A toy quadcopter's propeller sits on a slim vertical shaft driven by a gear at its foot. Datum: the shaft's lower end, Z up, sizes in mm.

- Gear: plastic, blind bore 1.92 across from Z 0 to 5.7, pressed on and never removed.
- Bearings: two oil-filled bronze bushes, bore 2.00, at Z 6.0 to 8.0 and 20.8 to 22.8.
- Spacer: plastic, bore 2.10, loose on the shaft from Z 22.8 to 31.5, between the upper bush and the propeller.
- Propeller: plastic, bore 2.00, from Z 31.5 to a shoulder at Z 40. A 1.2 screw crosses the axis at Z 34.5. The top 2.4 of the bore has a flat 0.70 from the axis, square to the screw, so that the propeller finds its screw hole.
- Length errors eat into the rotor's 0.3 end float.
- Torque 7 mN·m at peak, speed up to 5,800 rpm.
- Owners change propellers; indoor use, no upkeep.
- 200,000 needed yearly.

Running in bronze with no upkeep calls for a hard, smooth surface that doesn't rust. I choose 420 stainless, which can be hardened. Each shaft is cut from wire, turned, knurled and cross-drilled while soft, then hardened and ground where it runs.

The diameter is 1.96 mm, which gives 0.04 mm of clearance in the bushes. The same diameter serves the whole length, so the shaft slides up through both bushes from below. A straight knurl over the lowest 5.2 mm bites into the gear's bore and ends below the first bush.

The cross hole is 1.25 mm, so the 1.2 mm screw passes freely and threads only into the propeller. It leaves 0.36 mm of steel on each side, the weakest section. Peak torque loads the screw with just 7 / 1.96 = 3.6 N at each side.

A flat 0.3 mm deep runs down the top 3 mm and lines up the propeller. The length of 40 mm is held to 0.05 mm for the end float. Both ends have 0.3 mm chamfers.

The part in CadQuery (millimetres):

```python
"""Rotor shaft. The gear's end has a straight knurl over its lowest 5.2 mm, drawn smooth"""

import cadquery as cq

PIN_CLEAR_D = 1.25
BUSH_BORE = 2
SHAFT_D = BUSH_BORE - 0.04
SHAFT_Z = 14.5
SHAFT_LONG = 40
SHAFT_CHAMFER = 0.3
SHAFT_FLAT = 0.3
SHAFT_FLAT_LONG = 3
PIN_Z = 49

shaft = cq.Workplane("XY").circle(SHAFT_D / 2).extrude(SHAFT_LONG).edges("%CIRCLE").chamfer(SHAFT_CHAMFER)

pin_hole = (
    cq.Workplane("XZ", origin=(0, 0, PIN_Z - SHAFT_Z))
    .circle(PIN_CLEAR_D / 2)
    .extrude(SHAFT_D, both=True)
)

flat = cq.Workplane(
    "XY", origin=(0, SHAFT_D / 2 - SHAFT_FLAT, SHAFT_LONG - SHAFT_FLAT_LONG)
).box(SHAFT_D, SHAFT_D, SHAFT_FLAT_LONG, centered=(True, False, False))

result = shaft.cut(pin_hole).cut(flat)
```
